Artwork films are pressed onto a circuit board of up to 400 x 300 x 1.6 mm by drawing the air from under a flexible sheet, at 0.5 bar below atmosphere, while 395 nm light shines through it. The sheet hangs under a frame 620 x 540 mm outside and 560 x 480 mm inside, clamped by M3 screws 8 mm in from the frame's outer edge, spaced 173 mm about the middle of each side, four on the long sides and three on the short; it closes on a foam ring 19 to 25 mm in and lies 3.2 mm above a glass plate until the pump starts. Air leaves by a single port near one corner and must still reach it once the sheet lies flat, the surface is wiped with alcohol before use, and the sheet wears and is changed on the bench, with 200 needed a year for new units.

Half a bar over the largest board is 0.4 x 0.3 x 50,000 = 6 kN, and the sheet only has to pass that on. It must be limp enough to follow the board, clear at 395 nm and proof against alcohol. Polyester film 0.2 mm thick does all three.

I take it from embossed stock and fit it grain down. A smooth film would seal itself to the glass round the port and trap air over the board; the grain keeps channels open.

It is laser cut, so 200 a year need no die. At 616 x 536 mm it stops 2 mm short of the frame's outer edge all round, and no film stands out. Fourteen holes take the clamp screws, which makes a worn sheet quick to change, with no glue to scrape off. They are 4 mm for M3, so 0.5 mm of play all round lets the screws pass a limp sheet without puckering it, and 4 mm of film remains outside each hole.

CAD program (build123d, mm):

```python
"""Membrane."""

from build123d import *

W = 620
D = 540
FILM_T = 0.2
CLAMP_W = 12
CLAMP_IN = 8
CLAMP_PITCH = 173
CLAMPS = {"Long": (W - 4, 4), "Short": (D - 2 * CLAMP_IN - CLAMP_W - 1, 3)}  # length, screws
CUT = Mode.SUBTRACT

with BuildPart() as film:
    with BuildSketch():
        RectangleRounded(W - 4, D - 4, 2)
        with GridLocations(CLAMP_PITCH, D - 2 * CLAMP_IN, CLAMPS["Long"][1], 2):
            Circle(2, mode=CUT)
        with GridLocations(W - 2 * CLAMP_IN, CLAMP_PITCH, 2, CLAMPS["Short"][1]):
            Circle(2, mode=CUT)
    extrude(amount=FILM_T)

result = film.part
```
